The open top of a machine's column, a square steel tube 110 mm wide with 6 mm corner radii, needs a lid that keeps sprues, oil and fingers out. Front and rear walls each have an M3 thread on their centre line, 32 mm below the tube's end. A hose grommet in the front wall begins about 60 mm below the end and must stay free. The lid carries nothing but a hand leaning on it. The column is painted, and 300 lids are needed a year.

With no load to speak of, the lid only has to fit over a painted tube and stay on. It is one piece of 1.52 mm DC01 sheet, cut as a cross and bent down on four sides.

The skirts hang 42 mm. That reaches past the M3 threads at 32 mm and stops well short of the grommet. Each skirt is 107 mm wide, narrower than the tube, so the corners stay open: the four bends don't run into each other, and nothing needs welding.

Inside, the lid measures 111.6 mm, which gives 0.8 mm of play on each side. Cold-formed tube of this size may come 0.8% over, at 110.9 mm, and four layers of powder at 0.08 mm make that 111.2 mm, so 0.4 mm is left for the bending. A play of 0.4 mm on each side would take up the powder coat on both pieces, but not the tube's tolerance as well: at 110.8 mm inside, the lid would be 0.4 mm too tight.

Two upright slots, 3.4 x 5 mm, in the front and rear skirts, take the screws. The lid's bends rest on the tube's edges, so its height shifts with the tube's width: painted, it sits 0.2 mm above the tube's end if the tube is 0.8% under size, and 0.8 mm if it is 0.8% over. The slots are centred for 0.5 mm, which leaves a shift of 0.3 mm either way. A round hole allows only 0.2 mm, the slots allow 1 mm.

CAD program (FreeCAD, mm):

```python
"""Column cap. The origin is in the middle of its top's underside, 0.5 mm above the tube's end; the front is at -y."""

import FreeCAD as App
import Part
from FreeCAD import Vector

SHEET = 1.52
CLEAR = {3: 3.4, 4: 4.5, 5: 5.5, 6: 6.6, 8: 9, 10: 11, 12: 13}
COLUMN_W = 110
COLUMN_TOP = 912
CAP_H, CAP_SCREW_Z, CAP_PLAY, CAP_Z = 42, 880, 0.8, COLUMN_TOP + 0.5
CAP_SLOT = 5  # upright, as the cap's height shifts with the tube's width


def slot_face(length, width, z, y):
    """An upright slot in the XZ plane at y, centred on x = 0."""
    r, c = width / 2, (length - width) / 2
    a, b = Vector(-r, y, z - c), Vector(r, y, z - c)
    d, e = Vector(r, y, z + c), Vector(-r, y, z + c)
    edges = [
        Part.Arc(a, Vector(0, y, z - length / 2), b).toShape(),
        Part.LineSegment(b, d).toShape(),
        Part.Arc(d, Vector(0, y, z + length / 2), e).toShape(),
        Part.LineSegment(e, a).toShape(),
    ]
    return Part.Face(Part.Wire(edges))


def rounded_block(half, wide, bottom, top, r):
    """A block with its two top edges along y rounded."""
    block = Part.makeBox(2 * half, 2 * wide, top - bottom, Vector(-half, -wide, bottom))
    edges = [e for e in block.Edges
             if abs(abs(e.CenterOfMass.x) - half) < 1e-6 and abs(e.CenterOfMass.z - top) < 1e-6]
    return block.makeFillet(r, edges)


def folded(mid, wide, h, t, r):
    """A sheet bent down at both ends, the middles of its skirts at x = -mid and mid; r is the inside radius."""
    outer = rounded_block(mid + t / 2, wide, -h, t, r + t)
    inner = rounded_block(mid - t / 2, wide, -h, 0, r)
    return outer.cut(inner)


def make_column_cap():
    mid, wide = COLUMN_W / 2 + CAP_PLAY + SHEET / 2, COLUMN_W / 2 - 1.5
    sheet = folded(mid, wide, CAP_H, t=SHEET, r=SHEET)
    cap = sheet.fuse(sheet.rotated(Vector(0, 0, 0), Vector(0, 0, 1), 90)).removeSplitter()
    slot = slot_face(CAP_SLOT, CLEAR[3], CAP_SCREW_Z - CAP_Z, -(mid + SHEET))
    return cap.cut(slot.extrude(Vector(0, 2 * (mid + SHEET), 0)))  # through both skirts


result = make_column_cap()
Part.show(result)
```
